A lifting drone stands on two bent tube legs. This part, used in pairs, cushions each of the four places where a leg touches the ground.

- The tube is 20 mm outside and powder coated. At the foot it bends through 51 degrees at a 50 mm centreline radius, then runs straight both ways.
- Further bends on either side keep a closed sleeve from being slid along the leg.
- On the side where the tube climbs steeply, a crossbar's clamp, 27 mm across, begins 11.3 mm past the end of the bend.
- The plane of the bend leans 13.5 degrees from upright.
- A hard landing puts 640 N on one foot, on stones, in wet and sun.
- The tube must stay at least 6 mm off the ground.
- The pieces must stay on without tools or upkeep.
- 800 pieces a year, two to a foot.

Stones, sun and rain call for EPDM rubber, and 800 pieces a year pay for one simple two-plate mould. The sleeve is split in the plane of the bend. Because the bend is symmetrical, both halves are the same piece and need only one cavity.

The outside is 44 mm and the bore 20.3 mm, which leaves 0.1 to 0.18 mm on the diameter for glue over the powder coat, and 12 mm of rubber under the tube. The leg's lean puts the middle of the contact about 5 mm beside the joint. In a hard landing the rubber flattens to some 10 mm each side of that middle, so stones do press on the seam, and it needs glue over its full face. Each end runs 10 mm onto the straight tube and tapers to 30 mm, which gives more bonded length without a thick edge to catch. Three shallow grooves, 1.2 mm deep, run round the outside.

Three sizes are set by load, clamp and coat:

- Outside: 44 mm. The rubber is of 70 Shore A, which acts here as a cushion of about 10 MPa. With an outside of 36 mm, and so 8 mm of rubber, 640 N on flat ground would squeeze it by √(640 / (π × √(68 × 18) × 10 / 8)) = 2.2 mm. That would leave 5.8 mm under the tube, short of the 6 mm needed, and the grooves and tapers cost a little more. A single round stone 40 mm across goes in deeper. Its curve and that foot's together act as a radius of 12.1 mm, so it would sink √(640 / (π × 12.1 × 10 / 8)) = 3.7 mm and leave only 4.3 mm. At 40 mm outside it would still leave just under 6 mm. With 12 mm of rubber the radius is 12.8 mm, the stone sinks √(640 / (π × 12.8 × 10 / 12)) = 4.4 mm, and 7.6 mm is left, with room for what the grooves and tapers cost. On flat ground the squeeze is √(640 / (π × √(72 × 22) × 10 / 12)) = 2.5 mm, which leaves 9.5 mm. Smaller stones share the load with their neighbours.
- Ends: 10 mm along the straight tube, which leaves 1.3 mm to the crossbar's clamp. At 12 mm they would run 0.7 mm into it.
- Bore: 20.3 mm. The powder coat adds 0.12 to 0.2 mm to the tube's diameter, and would use up the glue line in a bore of 20.1 mm.

CAD program (CadQuery, mm):

```python
"""Foot half. Two alike are bonded round each lower bend."""

import math
import cadquery as cq

BOND = 0.1  # glue line on a diameter
COAT = 0.2  # the most that powder coat adds to the tube's diameter
LEG_D = 20
LEG_BEND = 50
LEG_PATH = [(-210, 376), (-366, 138), (-334, 12), (-200, 0), (-112, 90), (56, 90), (144, 0), (278, 12), (306, 130), (182, 417)]
FOOT_D, FOOT_END, FOOT_GROOVES = 44, 10, (-14, 0, 14)  # the ends stop 1.3 short of the crossbar's clamp


def polar(r, degrees):
    return r * math.cos(math.radians(degrees)), r * math.sin(math.radians(degrees))


def bearing_of(v):
    return math.degrees(math.atan2(v.y, v.x))


LEG_POINTS = [cq.Vector(*p) for p in LEG_PATH]
RISE = bearing_of(LEG_POINTS[4] - LEG_POINTS[3])  # from each foot up to the hump
DIP = -bearing_of(LEG_POINTS[3] - LEG_POINTS[2])  # from each toe down to the foot
FOOT_ARC = RISE + DIP


def foot_sweep(d, end, taper):
    """A solid round the leg's lower bend, which runs on straight for end at each side."""
    part = (
        cq.Workplane("XZ")
        .moveTo(LEG_BEND, 0)
        .circle(d / 2)
        .revolve(FOOT_ARC, (0, 0, 0), (0, 1, 0))
        .rotate((0, 0, 0), (0, 0, 1), -90 - FOOT_ARC / 2)
    )
    for position, direction in (
        (-90 - FOOT_ARC / 2, 180 - FOOT_ARC / 2),
        (-90 + FOOT_ARC / 2, FOOT_ARC / 2),
    ):
        origin = cq.Vector(*polar(LEG_BEND, position))
        axis = cq.Vector(*polar(1, direction))
        if taper:
            part = part.union(cq.Solid.makeCone(d / 2, d / 2 - taper, end, origin, axis))
        else:
            part = part.union(cq.Solid.makeCylinder(d / 2, end, origin, axis))
    return part


foot = foot_sweep(FOOT_D, FOOT_END, 7)
for angle in FOOT_GROOVES:
    foot = foot.cut(
        cq.Solid.makeTorus(
            FOOT_D / 2 + 0.3,
            1.5,
            cq.Vector(*polar(LEG_BEND, angle - 90)),
            cq.Vector(*polar(1, angle)),
        )
    )
foot = foot.cut(foot_sweep(LEG_D + COAT + BOND, FOOT_END + 1, 0))
foot = foot.cut(cq.Workplane("XY").box(120, 90, 30).translate((0, -45, -15)))

result = foot
```
